Three of these gears share the load between a steel sun with 18 teeth and a fixed steel ring with 54, module 0.3 and 20° pressure angle, in the gearbox of a prosthetic hand. They turn at up to 1,050 rpm on hardened axles of 2.015 mm, set 5.4 mm from the sun's axis in a carrier whose face stands 4.1 mm from the housing's end wall; the sun brings at most 0.36 N m. Grease is put in once, the hand should last four years without opening the box, and 3,600 gears are needed a year.

Sun and ring leave room for exactly 18 teeth, so material, width and bearing are what I choose. Each planet takes 0.36 / (3 × 0.0027) = 44 N at the sun and as much at the ring, so its axle carries 89 N.

There is no room for a needle bearing under teeth this small. Phosphor bronze can run straight on the hardened axle and against steel teeth. The gear is 3.7 mm wide, which fills the 4.1 mm space with a little play at each side, and brings the bore to 89 / (2 × 3.7) = 12 MPa. The bore is reamed to 2.05 mm, for 0.035 mm of running play. About 1.3 mm of metal stays between it and the tooth roots.

The blank is turned to 6 mm and hobbed, with 0.04 mm taken off the teeth for backlash.

The model, in FreeCAD:

```python
"""Planet, drawn on its own axis: the housing's end wall is at Z 1.7 and the carrier's face at Z 5.8."""

import math
import FreeCAD as App
import Part
from FreeCAD import Vector


def cos(degrees):
    return math.cos(math.radians(degrees))


def sin(degrees):
    return math.sin(math.radians(degrees))


def polar(radius, degrees):
    return Vector(radius * cos(degrees), radius * sin(degrees), 0)


PIN_PLAY = 0.05
BACKLASH = 0.04  # taken off each gear's teeth
PLANET = (0.3, 18)  # module, number of teeth


def tip_d(gear):
    module, count = gear
    return round(module * (count + 2), 2)


PLANET_X = (1.9, 5.6)
AXLE_D = 2
EDGE = 0.1


def flank(gear, inner, outer, backlash):
    """Points (radius, half angle) up one involute flank, pressure angle 20 degrees."""
    module, count = gear
    pitch = module * count / 2
    base = pitch * cos(20)

    def involute(r):
        a = math.acos(min(base / r, 1))
        return math.degrees(math.tan(a) - a)

    half = math.degrees((module * math.pi / 2 - backlash) / (2 * pitch)) + involute(pitch)
    low = max(base, inner)
    radii = [inner] if low - inner > 0.02 else []
    radii += [low + (outer - low) * share for share in (0, 0.2, 0.55, 1)]
    return [(r, half - involute(r)) for r in radii]


def spline(points):
    curve = Part.BSplineCurve()
    curve.interpolate(points)
    return curve.toShape()


def teeth(gear):
    """The face of a spur gear with a tooth on +X."""
    module, count = gear
    inner, outer = tip_d(gear) / 2 - 2.25 * module, tip_d(gear) / 2 + 0.01
    side, edges, step = flank(gear, inner, outer, BACKLASH), [], 360 / count
    for k in range(count):
        rising = [polar(r, k * step - a) for r, a in side]
        falling = [polar(r, k * step + a) for r, a in side[::-1]]
        edges += [
            spline(rising),
            Part.Arc(rising[-1], polar(outer, k * step), falling[0]).toShape(),
            spline(falling),
            Part.makeLine(falling[-1], polar(side[0][0], (k + 1) * step - side[0][1])),
        ]
    return Part.Face(Part.Wire(edges))


def half_section(outside, bore, span, edge):
    """The face in the XZ plane that is revolved to give a turned piece, its square edges broken."""
    low, high = span
    corners = [
        (outside - edge, low), (outside, low + edge),
        (outside, high - edge), (outside - edge, high),
        (bore + edge, high), (bore, high - edge),
        (bore, low + edge), (bore + edge, low),
    ]
    points = [Vector(r, 0, z) for r, z in corners]
    return Part.Face(Part.makePolygon(points + points[:1]))


gear = PLANET
span = PLANET_X

section = half_section(tip_d(gear) / 2, (AXLE_D + PIN_PLAY) / 2, span, EDGE)
# the revolve starts in a tooth gap, so that its seam does not split a tooth
section.rotate(Vector(0, 0, 0), Vector(0, 0, 1), 180 / gear[1])
piece = section.revolve(Vector(0, 0, 0), Vector(0, 0, 1), 360)

# the toothed prism runs past both ends of the piece
prism = teeth(gear).extrude(Vector(0, 0, span[1] + 1))

result = piece.common(prism)
Part.show(result)
```
